A robot vacuum's battery is changed from below, through a hatch at the rear that this part closes. The fan's exhaust flows past the battery and has to leave here. Datum: body axis at the floor, z up, y rearward; mm.

- Hatch: ±72 wide from y 99.4 to 106, widening to ±84.5 at y 114.5, then open to the rim; ceiling at z 27.
- Underside flush with the body: z 12 out to radius 149, then a cone to radius 164 at z 26.
- Battery: 70 x 37 x 37, 200 g, centred at y 125.5, its underside at z 22; a soft pad presses on it from above.
- Bosses for 2.9 thread-forming screws end at the ceiling, at x ±50, y 121.
- The battery is plugged in through the ceiling at x 45 to 62, y 103 to 112. Its leads run from there to its end at x 35, y 115 to 122, and hang down to z 16.
- Owners remove it with a screwdriver.
- 100,000 a year.

Closing the hatch, carrying the battery and letting the air out are one job for a shallow dish, moulded in ABS with a 2.5 mm floor. Its rim stands against the hatch's ceiling at z 27, which leaves the leads their room inside.

The grille is sunk to z 18, which gives the outgoing air 18 mm of height over the floor. There are 24 slots of 13.5 x 1.8 mm, about 24 x 23.6 = 566 mm² of opening. Four ribs rise from the grille to z 22 and carry the battery. They stand between the slots and hold the pack 2 mm above them, so that air can reach every slot.

The screws sit in deep wells with 2 mm seats at z 25, clear of the floor. Shallow grooves give the thumbs a grip. All pockets open downward with draft, so the mould needs no slide.

The part in build123d (millimetres):

```python
"""Battery cover."""

import math
from build123d import *

HULL = 2.5
WALL = 2
SLIGHT = 0.6
COVE, ROOT = WALL / 2, WALL / 4  # radii of inside corners between walls, and at the roots of ribs
BIG_CLEAR = 3.2
RADIUS = 165
BASE_Z, CHAMFER_Z, SPLIT_Z = 12, 26, 47.5  # underside, top of its chamfer, joint of chassis and housing
BASE_R = 149
ARROW_AT = (51, 98)
HATCH = [(72, 99.4), (72, 106), (84.5, 114.5), (84.5, 175)]
HATCH_Z, HATCH_SCREW, HATCH_WELL_D = 27, (50, 121), 15
GRILLE, GRILLE_Z, GRILLE_PITCH = [(27, 111), (56, 152), (56, 175)], 18, 5
GRILLE_ROWS = [(10, 122), (14, 140)]  # slots and the row's middle
PACK_Y = 125.5
PACK_Z = 22


def twin(half):
    """A symmetric outline from its left half, which runs from front to rear."""
    return [*half, *((-x, y) for x, y in reversed(half))]


def inset(points, by):
    """An anticlockwise polygon with every side moved inward."""
    moved = []
    for a, b, c in zip(points[-1:] + points[:-1], points, points[1:] + points[:1]):
        m, n = (Vector(p[1] - q[1], q[0] - p[0]).normalized() for p, q in ((a, b), (b, c)))
        moved.append(tuple(Vector(b) + (m + n) * (by / (1 + m.dot(n))))[:2])
    return moved


def outline(points, radius=0):
    turn = sum(a[0] * b[1] - a[1] * b[0] for a, b in zip(points, points[1:] + points[:1]))
    with BuildSketch() as sketch:
        Polygon(*(points if turn > 0 else points[::-1]), align=None)
        if radius:
            fillet(sketch.vertices(), radius)
    return sketch.sketch


def rect(x0, x1, y0, y1, radius=0, grow=0):
    return outline([(x0 - grow, y0 - grow), (x1 + grow, y0 - grow), (x1 + grow, y1 + grow), (x0 - grow, y1 + grow)], radius and radius + grow)


def pad(length, width, at=(0, 0), radius=0):
    return rect(at[0] - length / 2, at[0] + length / 2, at[1] - width / 2, at[1] + width / 2, radius)


def oval(length, width, at=(0, 0), turn=0):
    with BuildSketch() as sketch:
        with Locations(at):
            SlotOverall(length, width, rotation=turn)
    return sketch.sketch


def profile(points, rounds=None):
    """A closed section. A third number makes the way to that point an arc of that radius. rounds: the radii of corners, by their place in the list."""
    with BuildSketch() as sketch:
        with BuildLine():
            for a, b in zip(points, points[1:] + points[:1]):
                RadiusArc(a[:2], b[:2], b[2]) if len(b) == 3 else Line(a[:2], b)
        make_face()
        for k, radius in (rounds or {}).items():
            fillet(sketch.vertices().sort_by_distance(points[k][:2])[0], radius)
    return sketch.sketch


def drawn(sketch, z0, z1, angle=0):
    """The sketch at height z0, extruded to z1; its sides lean in by the angle."""
    height = abs(z1 - z0)
    with BuildPart() as prism:
        if angle and len(sketch.edges()) == len(sketch.edges().filter_by(GeomType.LINE)) > 4:  # keeps inside corners sharp
            top = sketch.wire().offset_2d(-height * math.tan(math.radians(angle)), kind=Kind.INTERSECTION)
            loft([sketch, Pos(0, 0, height) * Face(top)], ruled=True)
        else:
            extrude(sketch, height, dir=(0, 0, 1), taper=angle)
    return Pos(0, 0, z0) * (prism.part if z1 > z0 else prism.part.mirror(Plane.XY))


def turned(points, rounds=None):
    """A section drawn in radius and height, revolved about z."""
    with BuildPart() as body:
        revolve(Plane.XZ * profile(points, rounds), Axis.Z)
    return body.part


def post(d, z0, z1, angle=0, at=(0, 0)):
    """A round of diameter d at z0 that grows by the angle on its way to z1: a boss from its tip, a hole from its floor."""
    far = d / 2 + abs(z1 - z0) * math.tan(math.radians(angle))
    return Pos(*at) * turned([(0, z0), (d / 2, z0), (far, z1), (0, z1)])


def rib(sketch, z_tip, z_root):
    """A rib whose sketch is its root."""
    return drawn(sketch, z_root, z_tip, SLIGHT)


def level(edges, z):
    """Those of the edges that lie flat at that height."""
    return [edge for edge in edges if all(abs((edge @ k).Z - z) < 0.001 for k in (0, 0.5, 1))]


def both(*shapes):
    return [copy for shape in shapes for copy in (shape, shape.mirror(Plane.YZ))]


def rear_dish(t, top, rounds=None):
    return turned([(0, BASE_Z + t), (BASE_R - 0.4 * t, BASE_Z + t), (RADIUS - 1 - t, CHAMFER_Z + 0.4 * t), (RADIUS - t + (top - SPLIT_Z) / 21.5, top), (0, top)], rounds)


def hatch_dish(t):
    return rear_dish(t, HATCH_Z + t) & drawn(outline(inset(twin(HATCH), 0.2 + t)), HATCH_Z + t, 0, SLIGHT)


def hatch_pockets(t):
    return [drawn(outline(inset(twin(GRILLE), -t), 5), BASE_Z - 1, GRILLE_Z + t, 12), drawn(rect(-24, 24, 154, 175, grow=t), BASE_Z - 1, GRILLE_Z + 6 + t, 5),
            *both(post(HATCH_WELL_D - 3 + 2 * t, HATCH_Z - WALL + t, BASE_Z - 1, 6, HATCH_SCREW))]


envelope = hatch_dish(WALL / 2)
with BuildPart() as hollow:
    add(hatch_dish(HULL))
    fillet([edge for edge in hollow.edges() if not level([edge], HATCH_Z + HULL)], COVE)
with BuildPart() as cover:
    add(hatch_dish(0))
    add(hollow.part, mode=Mode.SUBTRACT)
    for pocket in hatch_pockets(WALL):
        add(pocket & envelope)
        fillet([edge for edge in cover.edges(Select.NEW) if edge.length > 20], ROOT)
    add(both(rib(pad(1.6, 30, (2 * GRILLE_PITCH, PACK_Y + 7)), PACK_Z, GRILLE_Z + 1), rib(pad(1.6, 22, (6 * GRILLE_PITCH, PACK_Y + 11)), PACK_Z, GRILLE_Z + 1)))  # under the pack
    add(hatch_pockets(0), mode=Mode.SUBTRACT)
    for count, y in GRILLE_ROWS:
        with Locations((0, y)), GridLocations(GRILLE_PITCH, 0, count, 1):
            add(drawn(oval(13.5, 1.8, turn=90), GRILLE_Z - 1, GRILLE_Z + WALL + 0.5), mode=Mode.SUBTRACT)
    add(both(post(BIG_CLEAR, HATCH_Z - 3, HATCH_Z + 1, at=HATCH_SCREW),
             *(drawn(oval(19, 1.2, (ARROW_AT[0], y)), BASE_Z - 1, BASE_Z + 0.4) for y in (104, 107.3))), mode=Mode.SUBTRACT)  # thumb grips

result = cover.part
```
